- Protects the lower side wall of a loader's oil tank where the machine rubs along the rock.
- The wall is 12.7 mm steel, upright and flat. Datum: its lower front corner; u to the rear, v up.
- Behind, the wall ends at a wheel arch: from u 670 at v 0 to u 600 at v 390, then straight up.
- An oil filler ring, 300 mm across, stands on the wall at u 303, v 573 and must stay free.
- Rubbing is worst below v 550.
- The tyres stand 56 mm further out than the wall; stay inside them.
- It is fixed to an oil tank, which must stay tight.
- 60 a year.

A tank wall of 12.7 mm shouldn't be what meets the rock, so a second plate takes the rubbing. It is 19 mm S355, laser cut and welded on flat. Wear steel would last longer but asks more care in welding, and this weld lies on an oil tank. At 19 mm it still sits 37 mm inside the tyres.

The band follows the wall's front edge and the wheel arch and reaches up to v 565. That puts its top edge just under the filler ring's centre, so the ring needs only an open half-round notch. The notch has a 160 mm radius, which leaves 10 mm round the ring for its own weld.

At the bottom the band hangs 15 mm below the wall. This gives the lower weld a corner to lie in. The lower front corner is rounded so that it doesn't catch, but only to 15 mm, as much as the band hangs below the wall. With a rounding of 40 mm, the wall's own square corner would stand 7 mm out past it, bare to the rock.

The model, in build123d:

```python
"""Wear band. x runs forward, y up and z out from the wall's face; the brief's datum, the wall's lower front corner, lies at (-190, 460)."""

from build123d import *

UP = (0, 0, 1)
T13 = 12.7
T19 = 19.05
NOSE = -190
SILL_Z = 460
FRONT_ARCH = [(-970, 1850), (-790, 1300), (-790, 850), (-860, SILL_Z + T13 + 1.8)]
FRONT_RING = (-493, 1033)
RING_D = 300
SILL_TOP = 1025


def outline(points):
    """A polygon; a third number rounds that corner."""
    with BuildSketch() as sketch:
        Polygon(*[p[:2] for p in points], align=None)
        for x, y, r in (p for p in points if len(p) > 2 and p[2]):
            fillet(sketch.vertices().sort_by_distance((x, y, 0))[0], r)
    return sketch.sketch


def band(top):
    return [(FRONT_ARCH[3][0], SILL_Z - 15), (NOSE, SILL_Z - 15, 15), (NOSE, top), (FRONT_ARCH[2][0], top), FRONT_ARCH[2]]


thickness = T19
shape = band(SILL_TOP)
holes = [(RING_D + 20, [FRONT_RING])]
windows = ()

with BuildPart() as part:
    with BuildSketch():
        add(outline(shape) if isinstance(shape, list) else shape)
        for diameter, places in holes:
            with Locations(*places):
                Circle(diameter / 2, mode=Mode.SUBTRACT)
        for window in windows:
            add(outline(window), mode=Mode.SUBTRACT)
    extrude(amount=thickness, dir=UP)

result = part.part
```
